Background: a small fan rotor turns on this shaft for 20,000 hours at about 4,200 rpm, in any position.

Along the axis, from the rotor hub's outer face at 0:
- 0 to 1.3: hub bore of 1.97, pressed on.
- 1.6 to 5.1: oiled bronze sleeve, bore 2.00. Running play 0.01.
- 5.1 to 5.35: slit plastic washer, bore 1.6, outside 3.0, in a pocket of 3.5. It must let the shaft in at assembly and then stop it falling out.
- 6.2: flat plastic thrust pad, on which a magnetic pull of about 0.6 N holds the shaft.

Yearly need: 300,000.

Wear decides the material: stainless 420, turned, hardened, ground and barrel polished.

It has one diameter, 1.99, from end to end. That gives 0.01 of play in the sleeve and a 0.02 press in the hub, and it allows centreless grinding in one pass. A 0.1 chamfer leads it into the hub.

The other end is a dome 0.5 high. It touches the pad near the axis, where rubbing speed and friction torque are least, and it spreads the washer on the way in. The washer then opens to about 3.39, inside its 3.5 pocket.

The groove, from 5.0 to 5.5, is 1.4 across, so the washer closes into it with 0.1 to spare all round. The shoulder behind it overlaps the washer by about 0.2 all round and holds the rotor in after 0.15 of travel.

The part in OpenSCAD (millimetres):

```openscad
// Shaft.

$fn = 96;

SHAFT_D = 1.99;
SHAFT_L = 6.2;
GROOVE_Z = 5;
GROOVE_W = 0.5;
GROOVE_D = 1.4;
SHAFT_DOME = 0.5;

radius = SHAFT_D / 2;
head = [radius, SHAFT_L - SHAFT_DOME];
dome_radius = (radius^2 + SHAFT_DOME^2) / (2 * SHAFT_DOME);
dome_angle = asin(radius / dome_radius);
dome_steps = 24;

module shaft() {
    rotate_extrude()
        polygon(concat(
            [
                [0, 0],
                [radius - 0.1, 0],
                [radius, 0.1],
                [radius, GROOVE_Z],
                [GROOVE_D / 2, GROOVE_Z],
                [GROOVE_D / 2, GROOVE_Z + GROOVE_W],
                [radius, GROOVE_Z + GROOVE_W],
                head
            ],
            [
                for (i = [dome_steps - 1 : -1 : 0])
                    let (a = dome_angle * i / dome_steps)
                    [dome_radius * sin(a), SHAFT_L - dome_radius * (1 - cos(a))]
            ]
        ));
}

shaft();
```
